Two joints at the tool end of a hand-guided arm each need a pivot pin: 100 a year.

Take the near face of the link as zero. The link is aluminium, 20 mm thick, with a 12 mm slot that leaves 4 mm cheeks, bored 10 H7. A bar end turns between them on a dry bronze bush, 10 mm long and bored 10 H7, by 45 degrees each way. On the far side a shaft collar of 10 x 20 x 10 mm starts at 20.2 mm; its radial M5 set screw is in the middle of its width. There is 20 mm of room outside each face.

The pin has to stay still in the link, though the thin cheeks won't resist much twisting during assembly. It must come out again for service. The bar loads it with up to 500 N. Dry indoor air, no lubricant.

The journal runs in dry bronze, so I turn the pin from 42CrMo4, induction harden it and grind it to 9.97 mm.

Only 4 mm of aluminium can grip it. The press land, 10.03 mm across, ends 3.8 mm from the head, just inside that cheek. It keeps the pin from creeping with the bar, but would slip under a screw driven along the axis. So the far end has no thread, and the collar's radial screw holds it without any twist.

That screw's tip lies in a neck 9 mm across and 6 mm wide, centred 25.2 mm from the head. The neck traps the collar endways. Any burr the screw raises stays below the journal's surface, so the pin still draws out through the bush.

The head is 20 mm across and 15 mm high, and the shank 35 mm long.

CAD program (build123d, mm):

```python
"""End pin."""

from build123d import *

LEAD_IN = 0.5  # chamfer on the head and the shank's end, and length of the press land's taper
RUNNING_PLAY = 0.03
LINK_THICK = 20
PIN_D, HEAD_D, PIN_OVERALL = 10, 20, 50
JOURNAL = PIN_D - RUNNING_PLAY
CAP_GAP = 0.2  # the collar stands clear of the far cheek
END_HEAD = (PIN_OVERALL - LINK_THICK) / 2
END_SHANK = PIN_OVERALL - END_HEAD
RELIEF_D, RELIEF_WIDTH = 9.4, 0.8  # grinding relief under the head
LAND_D = 10.03
END_LAND = 3.8
COLLAR_WIDTH = 10
NECK_D, NECK_WIDTH = 9, 6  # the set screw's tip lies in a neck of the pin
NECK_AT = LINK_THICK + CAP_GAP + COLLAR_WIDTH / 2


def half_section(*points):
    """Radius and height of each corner of a round piece."""
    with BuildSketch(Plane.XZ) as section:
        with BuildLine():
            Polyline(*points, close=True)
        make_face()
    return section.sketch


def pin_section(head, shank, land):
    """Origin under the head, shank along Z. The press land ends at land."""
    r, c = JOURNAL / 2, LEAD_IN
    return half_section(
        (0, -head), (HEAD_D / 2 - c, -head), (HEAD_D / 2, c - head), (HEAD_D / 2, 0), (RELIEF_D / 2, 0), (RELIEF_D / 2, RELIEF_WIDTH),
        (LAND_D / 2, RELIEF_WIDTH), (LAND_D / 2, land - c), (r, land), (r, shank - c), (r - c, shank), (0, shank))


with BuildPart() as part:
    revolve(pin_section(END_HEAD, END_SHANK, END_LAND), Axis.Z)
    with BuildSketch(Plane.XY.offset(NECK_AT)):
        Circle(PIN_D)
        Circle(NECK_D / 2, mode=Mode.SUBTRACT)
    extrude(amount=NECK_WIDTH / 2, both=True, mode=Mode.SUBTRACT)

result = part.part
```
